A drone's wing panel slides on a carbon tube and must not slide off again. This piece stands out of the boom and gives a removable pin something to hold.

- Boom: a blind hole, 8.2 mm across and 12 mm deep, square to the face that the panel meets. The piece stays in it for good.
- Panel: a bore of 8.6 mm in line with it, open for at least 16 mm.
- The pin crosses that bore at right angles, 6.8 mm from the boom's face. Its shank is 5 mm, and 5.9 mm over its snap barbs, which point along the bore and spring inward. The panel holds it in 5.2 mm holes.
- The panel weighs 0.3 kg; at 3 g sideways it pulls with 9 N. A foam buffer 14 mm across in the tube's end, squeezed from 6 to 4 mm, presses it outward as well. Tube and dowel take all other loads.
- The panel should sit close to the boom, without rattling outward.
- Fitted and removed at every outing, in rain and grit. 140 a year.

A plain round pin with a cross hole is enough. I turn it from aluminium 6061 bar to 8 mm across: it doesn't rust, and the load is small. It is 26 mm long, with 12 mm bonded into the boom and 14 mm standing out. Chamfers of 0.6 mm help it into the panel's bore, which leaves 0.3 mm all round.

The cross hole is 6.2 mm, so that the pin's barbs pass. Its centre lies 6.6 mm from the boom's face, 0.2 mm nearer than the pin. That offset cuts the panel's outward play from 0.7 to 0.5 mm, of which 0.1 mm lies in the panel's own pin holes. The foam buffer takes up this play: it holds the panel out against the pin, 0.5 mm off the boom. The offset also leaves the outboard barb 2.9 mm of room for its 2.95 mm; it brushes the hole and gives, as it has already done in the panel's tighter hole.

So large a hole leaves only about 6 mm² of metal beside it. With 9 N that is 1.5 MPa. The foam, at roughly 0.07 MPa over its 154 mm², adds about 11 N and makes it some 3 MPa, so strength isn't the issue. Beyond the hole another 4.3 mm remains towards the tip.

The model, in FreeCAD:

```python
"""Wing stud."""

import FreeCAD as App
import Part
from FreeCAD import Vector

PUSH = 0.2                     # how much nearer the boom the cross hole lies than the pin
LEAD_IN = 0.6
STUD_D = 8
STUD_IN = 12
STUD_OUT = 14
LOCK_Y = 6.8
STUD_EYE_D, STUD_EYE_Y = 6.2, LOCK_Y - PUSH                           # passes the barbs

# Bonded into the boom, with z outboard from the boom's wing face
stud = Part.makeCylinder(STUD_D / 2, STUD_IN + STUD_OUT, Vector(0, 0, -STUD_IN))
stud = stud.makeChamfer(LEAD_IN, [e for e in stud.Edges if isinstance(e.Curve, Part.Circle)])
eye = Part.makeCylinder(STUD_EYE_D / 2, 2 * STUD_D, Vector(0, -STUD_D, STUD_EYE_Y), Vector(0, 1, 0))
stud = stud.cut(eye)

result = stud
Part.show(result)
```
